Cord for a welding station comes out of a carton on the floor, over a level rod and down into the feeder. This arm holds the rod by one end.
- It is screwed to the side edge of an upright plate, 10 mm thick, which has two M4 threads in that edge, one 16 mm above the other.
- The rod is 10 mm ground bar, with its axis 125 mm above the lower thread. It reaches back across the plate's width.
- If the cord snags, the feed motor can pull the rod down with 41 N, at 44.5 mm inward from the plate's edge.
- The rod must come out for cleaning and must not turn or slip in use.
- 200 machines a year, one each.

A snagged cord bends the arm sideways: 41 × (44.5 + 5) = about 2,000 N·mm at the arm's middle. The weakest place is the upper screw hole, where 5.5 mm of width remains in a 10 × 10 mm section. The stress there is 2,000 / (5.5 × 10²/6) = 22 MPa, so aluminium is ample.

The arm is milled from 10 mm plate and is 145 mm long. Its lower part is 10 mm wide, flush with the edge that it is screwed to. The head widens to 16 mm, which leaves 3 mm of metal on each side of the rod's hole.

To hold the rod without marking it, the head is slit 2 mm wide from the hole to the top. An M3 screw across the slit, 9.5 mm above the rod's axis, closes it. One turn of a key frees the rod, and a set screw's burr can't jam it.

The model, in FreeCAD:

```python
"""Guide arm. z is measured from its lower end; the slit head clamps the spool rod."""

import FreeCAD as App
import Part
from FreeCAD import Vector

RIGHT = Vector(1, 0, 0)
LEFT = Vector(-1, 0, 0)
FRONT = Vector(0, 1, 0)


def span(ends):
    return ends[1] - ends[0]


CLEARANCE = {3: 3.4, 4: 4.5, 5: 5.5, 6: 6.6, 8: 9, 16: 17.5}
COUNTERBORE = {3: 6.2, 4: 8, 5: 9.5, 6: 11, 8: 14}
SINK = {3: 3.5, 4: 4.5, 5: 5.5, 6: 6.5, 8: 8.5}  # depth of a counterbore
FEEDER_T = 10
ARM_T, ARM_Z, ARM_W, ARM_TAPER, ARM_SCREWS = 10, (1249, 1394), 16, (1298, 1312), (1255, 1271)
SPOOL_Z = 1380
SPOOL_D = 10
ARM_CLAMP_Z = 1389.5
ARM_SLIT = 2


def drill(shape, d, points, way, depth):
    return shape.cut([Part.makeCylinder(d / 2, depth, Vector(*p), way) for p in points])


def counterbore(shape, m, points, way, through):
    shape = drill(shape, CLEARANCE[m], points, way, through)
    return drill(shape, COUNTERBORE[m], points, way, SINK[m])


h, (low, high), narrow, wide = span(ARM_Z), (z - ARM_Z[0] for z in ARM_TAPER), FEEDER_T / 2, ARM_W / 2
rod, screw = SPOOL_Z - ARM_Z[0], ARM_CLAMP_Z - ARM_Z[0]

corners = [(-narrow, 0), (narrow, 0), (narrow, low), (wide, high), (wide, h), (-wide, h), (-wide, high), (-narrow, low)]
points = [Vector(0, y, z) for y, z in corners]
part = Part.Face(Part.makePolygon(points + points[:1])).extrude(RIGHT * ARM_T)
bends = [
    e for e in part.Edges
    if abs(e.CenterOfMass.x - ARM_T / 2) < 0.01
    and abs(abs(e.CenterOfMass.y) - narrow) < 0.01
    and abs(e.CenterOfMass.z - low) < 0.01
]
part = part.makeFillet(8, bends)

part = drill(part, SPOOL_D, [(0, 0, rod)], RIGHT, ARM_T)
part = drill(part, CLEARANCE[4], [(ARM_T, 0, z - ARM_Z[0]) for z in ARM_SCREWS], LEFT, ARM_T)
part = drill(part, 3, [(ARM_T / 2, -wide, screw)], FRONT, ARM_W)
part = counterbore(part, 3, [(ARM_T / 2, -wide, screw)], FRONT, wide)
part = part.cut(Part.makeBox(ARM_T, ARM_SLIT, h - rod, Vector(0, -ARM_SLIT / 2, rod)))

result = part
Part.show(result)
```
